A planer's motor swings a few millimetres to tension its belt, then is locked by other screws. It needs an axle. Lengths are in mm from the outer face of the right wall, going left.

- Two carriage walls have 8.1 mm holes in line; their outer faces are 356.4 apart.
- The motor's housing hangs between them. Its end walls, with 8.2 mm holes, lie at 18.7 to 21.7 and 340.7 to 343.7. Inside it, the axle passes an 8.6 mm hole in the fan's baffle, at 163.2 to 165.2.
- The axle goes in from the right once the motor is in place, before the belt guards and the carriage's lifting screws. It must come out again when these are off.
- About 10 mm is free outside each wall.
- Belt pull and weight put up to 200 N on the housing's right end wall.
- It sees vibration and wood dust, and moves only during adjustment.
- 4,000 a year.

One straight rod through all five holes keeps the four walls in line, and it can be pushed in from the side. It is 8 mm bright bar of free-cutting steel, 364 mm long, and stands out about 4 mm at each end.

The load sits close to the right wall, which keeps the bending small. At about 18 mm from the middle of that wall, 200 N makes 3.5 N m, or about 70 MPa in an 8 mm rod.

A head or a thread would need more turning and a tool in a narrow place. Instead, each end has a groove, 6 mm in diameter and 0.9 mm wide, for a 0.7 mm clip outside the wall. With the clips against the grooves' outer edges, 357.4 mm lies between them, so the rod has 1 mm of end play and never squeezes the walls.

The ends are chamfered by 0.4 mm to find the holes. The lathe only faces and grooves the bar.

The model, in OpenSCAD:

```openscad
// Pivot rod; z runs to the right, and the right wall's outer face is at z = 183.7.

$fn = 96;

EDGE = 0.4;  // chamfer on turned corners
// inner faces and thickness of the side walls where they are thickest; at the rod's height their draft puts each outer face 0.8 further in
WALL_L = -168;
WALL_R = 179;
WALL_T = 5.5;

eps = 0.01;

PIVOT_ROD = [WALL_L - WALL_T - 3, [8, WALL_R + WALL_T + 3]];
ROD_CLIPS = [
    [6, WALL_L - WALL_T - 0.4, WALL_L - WALL_T + 0.5],
    [6, WALL_R + WALL_T - 0.5, WALL_R + WALL_T + 0.4]
];

// Grooves are [d, z, z].
module shaft(steps, grooves = []) {
    start = steps[0];
    r = steps[1][0] / 2;
    end = steps[1][1];

    difference() {
        rotate_extrude()
            polygon([
                [0, start],
                [r - EDGE, start],
                [r, start + EDGE],
                [r, end - EDGE],
                [r - EDGE, end],
                [0, end]
            ]);

        for (g = grooves)
            translate([0, 0, g[1]])
                ring(g[0], g[2] - g[1]);
    }
}

module ring(d, h) {
    difference() {
        cylinder(r = d / 2 + 4, h = h);
        translate([0, 0, -eps])
            cylinder(d = d, h = h + 2 * eps);
    }
}

shaft(PIVOT_ROD, ROD_CLIPS);
```
